- Rear upright in the side frame of a small garden garage.
- Datum: the post's centre for x (across) and y (rearward); z from the lawn.
- Below: an aluminium rail, 40 mm wide, top at z 16.
- Above: an aluminium rafter, 40 mm wide. Its underside is at z 502.3 over the centre and falls 5° toward the rear.
- Wall boards lie flat against the outer side, at x 20.
- A tie bar, 40 mm high, lies against the rear at y 10 and is fixed at z 465 and 485.
- Load: the roof's overhang levers the rafter over the front post, 264 mm ahead of this one, and lifts this post with 14 N. A hand that presses 100 N on the roof's front corner, 560 mm further ahead, adds 230 N.
- Rain and sun. 100,000 a year.

Strength doesn't size this post: 244 N on 224 mm² of tube is about 1 MPa. Its neighbours do. A 40 × 20 mm tube is as wide as the rail and the rafter, so it welds to both with flush sides for the wall boards, and its rear face meets the tie bar.

It is 6063-T6, like stock window and frame tube, and welds to the aluminium above and below. It needs only a saw and a drill. The bottom is cut square and the top at 5°, so the rafter lies on it without a gap; it is 486 mm long at its centre. The 2 mm wall takes the thread of a 4.2 mm tapping screw in each of two 3.3 mm holes for the tie bar.

CAD program (build123d, mm):

```python
"""Rear post."""

import math
from build123d import *

DRAFT = 1
PILOT = {2.9: 2.3, 3.5: 2.8, 4.2: 3.3}  # pilot holes for tapping screws, by the screw's diameter
CUT = Mode.SUBTRACT
ROOF_FRONT = -218
ROOF_Z = 600
ROOF_SLOPE = 5
ROOF_T = 1.5
PAN_DEEP = 8
RAIL_W = 40
RAIL_H = 16
POST_D = 20
TUBE_WALL = 2
POST_Y = (342.5, 606)
TRIM_H = 508
TRIM_SCREWS = (-171, 0, 171)
TRIM_SCREW_Y = 339
BRACE_Z = 475
BRACE_SCREW = 10


def tan(angle):
    return math.tan(math.radians(angle))


def outline(corners, grow=0):
    """A face through corners (x, y) or (x, y, radius), counter-clockwise; grow moves all its edges outward."""
    edges, ends = [], []
    for k, (x, y, *r) in enumerate(corners):
        p = Vector(x, y)
        a, b = (p - Vector(*corners[k - 1][:2])).normalized(), (Vector(*corners[(k + 1) % len(corners)][:2]) - p).normalized()
        turn = math.atan2(a.cross(b).Z, a.dot(b))
        p += Vector(a.Y + b.Y, -a.X - b.X) * (grow / (1 + a.dot(b)))
        radius = max(r[0] + math.copysign(1, turn) * grow, 0.5) if r and r[0] else 0
        reach = radius * math.tan(abs(turn) / 2)
        ends.append((p - a * reach, p + b * reach))
        edges.append(Edge.make_tangent_arc(ends[-1][0], a, ends[-1][1]) if radius else None)
    lines = [Edge.make_line(ends[k - 1][1], ends[k][0]) if (ends[k - 1][1] - ends[k][0]).length > 1e-6 else None for k in range(len(ends))]
    face = Face(Wire([e for pair in zip(lines, edges) for e in pair if e]))
    return face if face.normal_at().Z > 0 else -face


def oblong(x, y0, y1, r=0, grow=0, at=0):
    """A face from -x to x about at, and from y0 to y1; r may differ at the two ends."""
    r0, r1 = r if isinstance(r, tuple) else (r, r)
    return outline([(at + x, y0, r0), (at + x, y1, r1), (at - x, y1, r1), (at - x, y0, r0)], grow)


def prism(face, z0, z1, draft=DRAFT):
    """A face carried from z0 to z1; it narrows on the way by its draft."""
    way = Vector(0, 0, abs(z1 - z0))
    solid = Solid.extrude_taper(face, way, draft) if draft else Solid.extrude(face, way)
    return Pos(0, 0, z0) * (solid if z1 > z0 else solid.mirror(Plane.XY))


RAFTER_TOP = -PAN_DEEP - ROOF_T


def under_roof(y, drop):
    """The height at y of a plane that lies drop below the roof's top."""
    return ROOF_Z - (y - ROOF_FRONT) * tan(ROOF_SLOPE) - drop / math.cos(math.radians(ROOF_SLOPE))


def tube(w, h, wall, r):
    """A hollow rectangular section."""
    return oblong(w / 2, -h / 2, h / 2, r) - oblong(w / 2 - wall, -h / 2 + wall, h / 2 - wall, max(r - wall, 0))


def post_top(k):
    return under_roof(POST_Y[k], RAIL_H - RAFTER_TOP)


def sloped_cut(z):
    """All above a plane through (0, 0, z) that falls as the roof does."""
    return Pos(0, 0, z) * Rot(-ROOF_SLOPE, 0, 0) * prism(oblong(200, -200, 200), 0, 100, 0)


TRIM_Z = RAIL_H + TRIM_H / 2


def post_holes(k):
    """Each hole as its mouth and its way in. The front post (k = 0) has holes in both sides, the rear one (k = 1) those for the tie bar."""
    if k == 0:
        return [((s * RAIL_W / 2, TRIM_SCREW_Y - POST_Y[0], TRIM_Z + z), (-s, 0, 0)) for z in TRIM_SCREWS for s in (1, -1)]
    return [((0, POST_D / 2, BRACE_Z + z), (0, -1, 0)) for z in (-BRACE_SCREW, BRACE_SCREW)]


k = 1

with BuildPart() as part:
    extrude(Plane.XY.offset(RAIL_H) * tube(RAIL_W, POST_D, TUBE_WALL, 1), post_top(k), dir=(0, 0, 1))
    add([sloped_cut(post_top(k)), *(Solid.make_cylinder(PILOT[4.2] / 2, 5, Plane(at, z_dir=way)) for at, way in post_holes(k))], mode=CUT)

result = part.part
```
